Seven hollow joint drives in each running robot need a lining for the way through their middle; that makes 700 a year. It turns with the output and keeps up to sixteen loose wires off the rotor, which spins round it at up to 5,400 rpm.

Depths run back from the drive's output face. The output flange has a bore of 13.06 mm from depth 2 to 15, and the lining may not stand out in front of it. Behind that, gears with bores of 13.6 and a rotor shaft with a bore of 14 turn round it. An encoder's magnet ring, bore 13.06, sits on it from depth 55.1 to 56.9. In five of the seven drives a plastic eyelet of bore 12.9 is pressed over the last 2 mm, which end at depth 58.9. The only load is the drag of the wires. The magnet's field must not be disturbed.

The wires want the widest way, and the gears leave only 13.6 mm. So the wall has to be thin, and the piece is a plain tube: 13 mm outside, 12 inside, 56.9 long.

Drawn stainless steel 304 comes in that section, so the shop only saws it to length and deburrs it. That matters here, because wires rub over its front end. The steel is stiff enough at 0.5 mm, and as an austenitic grade it hardly disturbs the encoder's magnet, provided it is bought annealed: cold drawing leaves 304 slightly magnetic.

At 13 mm it has 0.06 of play in flange and magnet ring, which is room for adhesive, and 0.3 all round to the gears. Ordinary drawn tube may be 0.1 over size, though, and would then enter neither flange nor ring. So it must be ordered as precision tube, 12.95 to 13.00 outside. The 13 mm of length inside the flange hold it straight. The eyelet's 12.9 bore grips the far end by 0.05 to 0.1.

CAD program (FreeCAD, mm):

```python
"""Large cable tube. Turns with the output, keeps the leads off the rotor and carries the output encoder's ring."""

import FreeCAD as App
import Part
from FreeCAD import Vector

# The drive's output face is z = 0, and depths run back from that face.
deck = 60.5          # depth of the board's face
tube = 13
PILOT_DEPTH = 2
BOARD_T = 1.6

inside = tube - 1
outside = tube
start = -PILOT_DEPTH
end = BOARD_T - deck

ring = Part.makeCylinder(outside / 2, start - end, Vector(0, 0, end)).cut(
    Part.makeCylinder(inside / 2, start - end, Vector(0, 0, end)))

result = ring
Part.show(result)
```
